- Supports the end of a hot steel stay against an earthed end plate, and insulates the two from each other.
- Heights are from the plate's inner face, on the stay's axis.
- On the plate stands a pin, 6 mm in diameter and 10 mm high, with a weld flange 7.5 mm across and 1 mm high at its root.
- The stay is 10 mm in diameter and ends at 17.5 mm. A washer 20 mm across, driven by a nut on the stay, presses this part onto the plate.
- The nuts need all the space beyond 30 mm.
- Up to 50 N along the axis and 50 N sideways.
- At least 20 mm over the surface from washer to plate.
- 12,000 a year, in dusty heat.

Two metal ends must be located on one axis without meeting. A cylinder with a blind hole from each side does it, with a solid web between.

- The height is 26 mm: the surface path from washer to plate exceeds the 20 mm asked, and the nuts keep their space.
- The upper hole is 10.5 mm across and 11 mm deep. The stay enters by 8.5 mm and stops 2.5 mm short, so the washer does the pressing.
- The lower hole is 6.5 mm across and 11 mm deep, which clears the pin's end by 1 mm. Its mouth is countersunk to 10.5 mm, so the foot sits flat over the weld flange.
- The web left between the holes is 4 mm of solid ceramic.
- The outside is 24 mm across, wider than the washer.
- Steatite takes the heat, and the load is mostly compression. It is dry pressed along the axis and fired; 0.8 mm chamfers protect the rims.

CAD program (OpenSCAD, mm):

```openscad
// Stay foot. Takes the end of a stay and sits on a pin of the plate; a web parts the two.

$fn = 96;

ROD_BORE = 10.5;
RING_CHAMFER = 0.8;
FOOT_D = 24;
FOOT_H = 26;
FOOT_HOLE = 6.5;
FOOT_DEPTH = 11;
FOOT_LEAD = 2;

module foot() {
    rotate_extrude()
        polygon([
            // pin hole, with its lead-in
            [0, FOOT_DEPTH],
            [FOOT_HOLE / 2, FOOT_DEPTH],
            [FOOT_HOLE / 2, FOOT_LEAD],
            [FOOT_HOLE / 2 + FOOT_LEAD, 0],
            // outside
            [FOOT_D / 2 - RING_CHAMFER, 0],
            [FOOT_D / 2, RING_CHAMFER],
            [FOOT_D / 2, FOOT_H - RING_CHAMFER],
            [FOOT_D / 2 - RING_CHAMFER, FOOT_H],
            // rod bore
            [ROD_BORE / 2 + RING_CHAMFER, FOOT_H],
            [ROD_BORE / 2, FOOT_H - RING_CHAMFER],
            [ROD_BORE / 2, FOOT_H - FOOT_DEPTH],
            [0, FOOT_H - FOOT_DEPTH]
        ]);
}

foot();
```
